This part joins a monitor's removable screen to its tilt hinge. Positions are from the tilt pin's axis.

- Screen: 69 N, centred 94 mm ahead.
- Its mounting wall is 4.5 mm thick, rear face 24 mm ahead, in a 121 mm square recess. Slots 3.6 mm wide, 36 mm to each side, run from 14 to 35 mm above and 29 to 46 mm below; over the wall's rear 2 mm they flare to 9.3 mm wide. The screen goes on 7 mm high, then drops; one way up only.
- A latch, top edge 41.4 mm below, catches this part's lower edge.
- Hinge: 8 mm pin, 30.4 mm spacer, 0.8 mm washers, between yoke cheeks 38 mm apart when clamped with 900 N, and each bent 1° open before that.
- A 38 mm spring coil surrounds the spacer; one leg bears on this part.
- Fixed 4 mm stop pin, at radius 11.5 mm, 45° below the rear: limits tilt to 15° up and 10° down, against 5 N m.
- A hood fixes behind at (±20, ±36) with M3 screws.
- 50,000 yearly.

Hooks towards the screen and cheeks towards the hinge can all be bent from one 3 mm sheet. It is S355 steel, ordered in the cold-forming grade for its R2.5 bends, formed in a progressive die and zinc-plated.

Clamped, the cheeks stand 30.4 mm apart and 36.4 mm over all, which with two washers fills the yoke's 38 mm. Bent square, they would leave the spacer no play to go in, so the die bends each cheek 0.4° open, about 0.3 mm in all at the pin. The yoke's cheeks, 1° open, still take them with their washers, and the clamping force then draws them in. The plate's back lies 21 mm ahead of the pin, 2 mm clear of the coil.

Each hook has a 5 mm notch for the 4.5 mm wall. Its R2.5 bend lies in the slot's flared mouth. Above a 1 mm upright land, its inner face slopes 1.5 mm in 5, so the screen's weight draws it home. The upper hooks are 20 mm high and the lower ones 16; turned over, the upper ones would not enter the 17 mm slots.

The plate ends 41 mm below the pin, 0.4 mm above the latch. Arc slots 4.4 mm wide meet the stop pin. 5 N m at 11.5 mm is 435 N, or 18 MPa on the two cheeks.

The part in FreeCAD (millimetres):

```python
"""Head plate."""

import FreeCAD as App
import Part
from FreeCAD import Vector
import math

SIDES = (-1, 1)
COVER_WALL = 2.5
RECESS_Y = 37
MOUNT_T = 2
MOUNT_Y = RECESS_Y - COVER_WALL
PLATE_T, PLATE_W, PLATE_H, CHEEK_H, BEND_R = 3, 60, 82, 34, 2.5
HOOK_X = 36
HOOK_L = 8
HOOK_RISE = 6
HOOK_LEAD = 3
HOOK_PLAY = 0.5
RAMP_LEAD, HOOK_LAND = 1.5, 1  # the inner ramp stands 17 degrees off upright, above an upright land: the head's weight slides it home
HOOKS = ((35, 14), (-29, 10))  # the edge that carries the head, and the height under it: unequal, so that the head goes on one way up
HOOD_SCREWS = [(s * 20, k * 36) for s in SIDES for k in SIDES]
TILT_Y = 61
TILT_UP = 15
TILT_DOWN = 10
PLATE_Y = RECESS_Y - TILT_Y  # the head plate's face, from the tilt axis
PIN_HOLE = 8.2
SPACER_L = 30.4
PLATE_OPEN = 0.4  # degrees that each cheek is bent open, to take the spacer with play; the clamping force draws them in
STOP_D = 4
STOP_R = 11.5
STOP_ANGLE = -45


def mirrored(points):
    """A symmetric outline from its right half."""
    return [*points, *((-x, y) for x, y in reversed(points) if x)]


def bent(x, end, middle, half, opening=0):
    """A sheet bent to a U: its legs stand at x and -x, reach from the middle line of its web to end, and lean out by opening in degrees."""
    t = PLATE_T / 2
    out = math.copysign(t, middle - end)
    lean, reach = math.tan(math.radians(opening)), abs(end - middle) - t  # from the web's inner face
    outline = mirrored([(x - t, middle - out), (x - t + reach * lean, end), (x + t + reach * lean, end), (x + t - PLATE_T * lean, middle + out)])
    points = [Vector(px, py, -half) for px, py in outline]
    sheet = Part.Face(Part.makePolygon([*points, points[0]])).extrude(Vector(0, 0, 2 * half))
    for y, radius in ((middle + out, BEND_R + PLATE_T), (middle - out, BEND_R)):
        corners = [e for e in sheet.Edges if abs(e.CenterOfMass.y - y) < 0.01 and abs(e.CenterOfMass.z) < 0.01]
        sheet = sheet.makeFillet(radius, corners)
    return sheet


def across(outline, reach):
    """A solid that reaches to both sides of an outline in the YZ plane."""
    face = Part.Face(outline)
    face.translate(Vector(-reach, 0, 0))
    return face.extrude(Vector(2 * reach, 0, 0))


def polar(radius, angle):
    """The point at an angle in degrees on a circle about the tilt axis."""
    return Vector(0, radius * math.cos(math.radians(angle)), radius * math.sin(math.radians(angle)))


x, middle = SPACER_L / 2 + PLATE_T / 2, PLATE_Y + PLATE_T / 2
catch, half = MOUNT_Y - MOUNT_T - HOOK_PLAY - TILT_Y, CHEEK_H / 2
bar = PLATE_H / 2 - half - PLATE_T

hook_sheet = bent(HOOK_X, catch - HOOK_L, middle, PLATE_H / 2)
hooks = []
for z, height in HOOKS:  # chamfers steer the nose into its slot, and a steep ramp lets the weight draw the head home
    profile = [(-HOOK_L, HOOK_LEAD - height), (HOOK_LEAD - HOOK_L, -height), (10, -height), (10, 0), (0, 0), (0, HOOK_LAND),
               (-RAMP_LEAD, HOOK_RISE), (HOOK_LEAD - HOOK_L, HOOK_RISE), (-HOOK_L, HOOK_RISE - HOOK_LEAD)]
    points = [Vector(0, catch + py, z + pz) for py, pz in profile]
    hooks.append(hook_sheet.common(across(Part.makePolygon([*points, points[0]]), 2 * HOOK_X)))

play = math.degrees(0.2 / STOP_R)  # the slot's ends meet the stop pin
start, end = STOP_ANGLE - TILT_DOWN + play, STOP_ANGLE + TILT_UP - play
slot_r = (STOP_D + 0.4) / 2
inner, outer = STOP_R - slot_r, STOP_R + slot_r
cheek = across(Part.Wire([
    Part.LineSegment(Vector(0, PLATE_Y, -half), Vector(0, 0, -half)).toShape(),
    Part.Arc(Vector(0, 0, -half), Vector(0, half, 0), Vector(0, 0, half)).toShape(),
    Part.LineSegment(Vector(0, 0, half), Vector(0, PLATE_Y, half)).toShape(),
    Part.LineSegment(Vector(0, PLATE_Y, half), Vector(0, PLATE_Y, -half)).toShape(),
]), 2 * x)
pin_hole = Part.makeCylinder(PIN_HOLE / 2, 4 * x, Vector(-2 * x, 0, 0), Vector(1, 0, 0))
stop_slot = across(Part.Wire([
    Part.Arc(polar(inner, start), polar(inner, (start + end) / 2), polar(inner, end)).toShape(),
    Part.Arc(polar(inner, end), polar(STOP_R, end) + polar(slot_r, end + 90), polar(outer, end)).toShape(),
    Part.Arc(polar(outer, end), polar(outer, (start + end) / 2), polar(outer, start)).toShape(),
    Part.Arc(polar(outer, start), polar(STOP_R, start) + polar(slot_r, start - 90), polar(inner, start)).toShape(),
]), 2 * x)
part = bent(x, 20, middle, half, PLATE_OPEN).common(cheek).cut(pin_hole).cut(stop_slot)

web_w = SPACER_L - 2 * BEND_R
web = Part.makeBox(web_w, PLATE_T, PLATE_H, Vector(-web_w / 2, PLATE_Y, -PLATE_H / 2))
part = part.fuse(web)
for side in SIDES:
    plate = Part.makeBox(PLATE_W, PLATE_T, bar, Vector(-PLATE_W / 2, PLATE_Y, side * (PLATE_H - bar) / 2 - bar / 2))
    corners = [e for e in plate.Edges if abs(e.CenterOfMass.y - middle) < 0.01]
    part = part.fuse(plate.makeFillet(1.5, corners))
for hook in hooks:
    part = part.fuse(hook)

for sx, sz in HOOD_SCREWS:
    part = part.cut(Part.makeCylinder(1.5, PLATE_T, Vector(sx, PLATE_Y, sz), Vector(0, 1, 0)))
result = part.removeSplitter()
Part.show(result)
```
